Between a 750 W servo and a planetary reducer on a robot's head goes an adapter. Heights count from the reducer's face.
- Reducer: 100 mm square, spigot 70 in diameter and 3 high, four M5 threads on a 94 circle, 28° from the square's axes.
- Motor: its face stands at 39. Pilot 80, four M6 on a 100 circle at 45°.
- Inside turns a clamping hub, 56 in diameter, up to 24 high. Its clamp screw lies 21 mm off the middle, at height 11. A hexagon key reaches it from one side, through an opening centred 24 mm off the middle.
- That opening is closed by a push-in plug for a 12 mm hole, with a flange 22 across.
- The motor's reaction is below 3 N m. It stands upright on the part.
- Dust must stay out of the hub. 120 a year.

Torque is no issue here; the part has to centre two machines on each other and leave room for a hub and a key. I mill it from 6061 and anodise it.

Spigot and pilot each get a seat 4 deep, on one axis, with a 64 bore between them. That leaves 4 mm round the hub. The M5 screws go in from the motor's side, sunk 14 deep, before the motor covers them. Standing at 28°, they keep about 7 mm of metal to the motor's M6 threads.

The key's port is a 12 mm hole from the side into the bore. The lowest 22 mm of the body is 102 square, which gives the plug's flange a flat face of just its own height. Above that the body steps in to 96, where 1.75 mm still remains outside the sunk screws.

CAD program (build123d, mm):

```python
"""Wrist adapter."""

import math
from build123d import *

LEAD_IN = 0.5
PITCH = {3: 0.5, 4: 0.7, 5: 0.8, 6: 1, 8: 1.25, 10: 1.5, 12: 1.75, 16: 2}
CORE = {3: 2.5, 4: 3.3, 5: 4.2, 6: 5, 8: 6.8, 10: 8.5, 12: 10.2, 16: 14}
CLEAR = {3: 3.4, 4: 4.5, 5: 5.5, 6: 6.6, 8: 9, 10: 11, 12: 13.5, 16: 17.5}
HEAD_ROOM = {4: 8, 5: 9.5, 6: 11, 16: 26}
REDUCER_SPIGOT = 70
CAP_W, CAP_STEP, CAP_TOP_W, CAP_T, CAP_BORE, CAP_CIRCLE, CAP_CLOCK = 102, 22, 96, 39, 64, 94, 28
PORT_D, PORT_DEPTH, PORT_X, PORT_Z = 12, 41, -24, 11
SMALL_PILOT = 80
SMALL_CIRCLE = 100
OVER = Rot(180, 0, 0)


def spun(section):
    return Solid.revolve(Face(Wire.make_polygon([(r, 0, z) for r, z in section])), 360, Axis.Z)


def point_of(d):
    return d / 2 / math.tan(math.radians(59))


def hole(*steps, pointed=False):
    """Cuts a hole of steps (diameter, depth) down from each current location."""
    if pointed:
        floor = steps[-1][1] + point_of(steps[-1][0])
    else:
        floor = steps[-1][1]
    add(spun([(0, 0), *[(d / 2, -z) for d, z in steps], (0, -floor)]), mode=Mode.SUBTRACT)


def drilled(d, depth, pointed=False):
    hole((d, 0), (d, depth), pointed=pointed)


def seat(d, depth, lead=LEAD_IN):
    hole((d + 2 * lead, 0), (d, lead), (d, depth))


def tapped(m, depth, core=None):
    """A thread; its core hole runs three pitches further, or to the depth given."""
    hole((m, 0), (m, depth), (CORE[m], depth), (CORE[m], core or depth + 3 * PITCH[m]), pointed=True)


def counterbored(m, sunk, depth):
    hole((HEAD_ROOM[m], 0), (HEAD_ROOM[m], sunk), (CLEAR[m], sunk), (CLEAR[m], depth))


ON_PORT = Pos(PORT_X, -CAP_W / 2, PORT_Z) * Rot(90, 0, 0)

with BuildPart() as adapter:
    with BuildSketch():
        RectangleRounded(CAP_W, CAP_W, 4)
    extrude(amount=CAP_STEP)
    with BuildSketch():
        RectangleRounded(CAP_TOP_W, CAP_TOP_W, 4)
    extrude(amount=CAP_T)
    with Locations(OVER):
        seat(REDUCER_SPIGOT, 4)
    with Locations((0, 0, CAP_T)):
        seat(SMALL_PILOT, 4)
        drilled(CAP_BORE, CAP_T)
        with PolarLocations(SMALL_CIRCLE / 2, 4, 45):
            tapped(6, 12)
        with PolarLocations(CAP_CIRCLE / 2, 4, CAP_CLOCK):
            counterbored(5, 14, CAP_T)
    with Locations(ON_PORT):  # for the key of the clamp screw
        drilled(PORT_D, PORT_DEPTH)

result = adapter.part
```
